Where the input shaft leaves a worm reducer, this cover closes the bearing bore, backs the bearing's cup and holds the shaft seal. Measured from the outer face of the shims it sits on, the cup's back (100 mm outside) lies 10 mm inward, and the shaft's 42 mm seal track runs from 10.5 mm inward to 8.5 mm outward. The housing offers a 100 mm H7 bore with a 2 mm deep lead-in and six M8 threads on 138 mm; the seal is 42 × 68 × 10 mm. Worm thrust pushes outward with up to 5,500 N, hot oil stands to the shaft's axis, and the shim pack may be anything from 0.05 to 1 mm. Mechanics must be able to lever the cover off. 400 are needed a year.

Thrust, sealing and location all meet here, so the spigot, seat and cup face are turned together on an iron sand casting.

The 99.94 mm spigot reaches 10 mm in and presses on the cup's back. Its O-ring groove starts 3.5 mm below the seat, so the ring stays past the housing's lead-in even with 1 mm of shims. A groove 2.4 mm deep squeezes the 3 mm cord by 20%.

The seal presses into a 68 mm bore against a 4 mm shoulder, with its outer face 8 mm out, still on the track. The flange is 12.5 mm thick, but the recess round the seal leaves 8 mm at 102 mm diameter. If the whole moment fell there, 5,500 N × 23 mm on 3,420 mm³ would give 37 MPa, which iron bears easily.

Two pry slots, 5 mm high, are cast under the rim between screws, because the O-ring grips the bore.

The part in build123d (millimetres):

```python
"""Open cap."""

from build123d import *

WORM_BEARING = (45, 100, 27.25, 25, 22, 13, 13)  # 30309
INPUT_SEAL = (42, 68, 10)
SEAL_STOP = 4  # the shoulder that each seal is pressed against
SPIGOT_PLAY = 0.06
FLANGE = 12.5
PRY_D = 26
PRY_IN = 8
PRY_H = 5
CAP_PRY_TURN = 40
SCREWS = 6
CLEAR_D = 9
CAP_D, CAP_PCD, RECESS_D, RECESS_Z, RING_D, RING_DEPTH = 162, 138, 102, 8, 84, 1
CAP_SPIGOT, CAP_ROOM_D, CAP_ROOM_Z = 10, 86, -5
CAP_FLANGE = (CAP_D, WORM_BEARING[1], CAP_PCD, CAP_PRY_TURN)
GLAND_DEPTH = 2.4
GLAND_W = 4
GLAND_Z = -5.5


def turned(outline):
    """A solid of revolution about z from (diameter, z) corners; a third number rounds the corner."""
    with BuildPart() as solid:
        with BuildSketch(Plane.XZ) as section:
            Polygon(*[(d / 2, z) for d, z, *_ in outline], align=None)
            for d, z, radius in [corner for corner in outline if len(corner) == 3]:
                fillet(section.vertices().sort_by_distance((d / 2, z))[0], radius)
        revolve(axis=Axis.Z)
    return solid.part


def pry_places(rim, turn):
    return PolarLocations(rim / 2 - PRY_IN + PRY_D / 2, 2, turn)


def pry_slot():
    """The drafted sand that forms one slot."""
    return turned([(0, -PRY_H), (PRY_D + 2, -PRY_H), (PRY_D - 2, PRY_H, 2), (0, PRY_H)])


def cover(outline, rim, bore, circle, pry_turn):
    """A turned flange with its screw holes and pry slots, and an O-ring's groove round the spigot."""
    with BuildPart() as flange:
        add(turned(sum(outline, [])))
        with pry_places(rim, pry_turn):
            add(pry_slot(), mode=Mode.SUBTRACT)
        with BuildSketch(Plane.XY.offset(GLAND_Z)):
            Circle(bore / 2)
            Circle(bore / 2 - GLAND_DEPTH, mode=Mode.SUBTRACT)
        extrude(amount=GLAND_W / 2, both=True, mode=Mode.SUBTRACT)
        with PolarLocations(circle / 2, SCREWS):
            Hole(CLEAR_D / 2)
    return flange.part


def cap_outline(blind):
    """Rim, seat and spigot, the room behind the bearing, and the recess in the outer face."""
    spigot, seal, end = WORM_BEARING[1] - SPIGOT_PLAY, INPUT_SEAL[1], -CAP_SPIGOT
    rim = [(CAP_D - 1, FLANGE), (CAP_D, FLANGE - 0.5)]
    seat = [(CAP_D, 0), (spigot, 0), (spigot, end + 1), (spigot - 2, end)]
    if blind:
        return rim, seat, [(CAP_ROOM_D, end), (CAP_ROOM_D - 2, -3), (CAP_ROOM_D - 8, 0), (0, 0)], [(0, FLANGE)]
    stop, floor = seal - 2 * SEAL_STOP, RECESS_Z - INPUT_SEAL[2]
    room = [(CAP_ROOM_D, end), (CAP_ROOM_D, CAP_ROOM_Z), (stop, CAP_ROOM_Z)]
    recess = [(RECESS_D, RECESS_Z), (RECESS_D, FLANGE - 0.5), (RECESS_D + 1, FLANGE)]
    return rim, seat, room, [(stop, floor), (seal, floor), (seal, RECESS_Z - 1.5), (seal + 1, RECESS_Z), *recess]


with BuildPart() as cap:
    add(cover(cap_outline(False), *CAP_FLANGE))
    add(turned([(RING_D - 2 * RING_DEPTH, RECESS_Z), (RING_D, RECESS_Z - RING_DEPTH), (RING_D + 2 * RING_DEPTH, RECESS_Z)]), mode=Mode.SUBTRACT)

result = cap.part
```
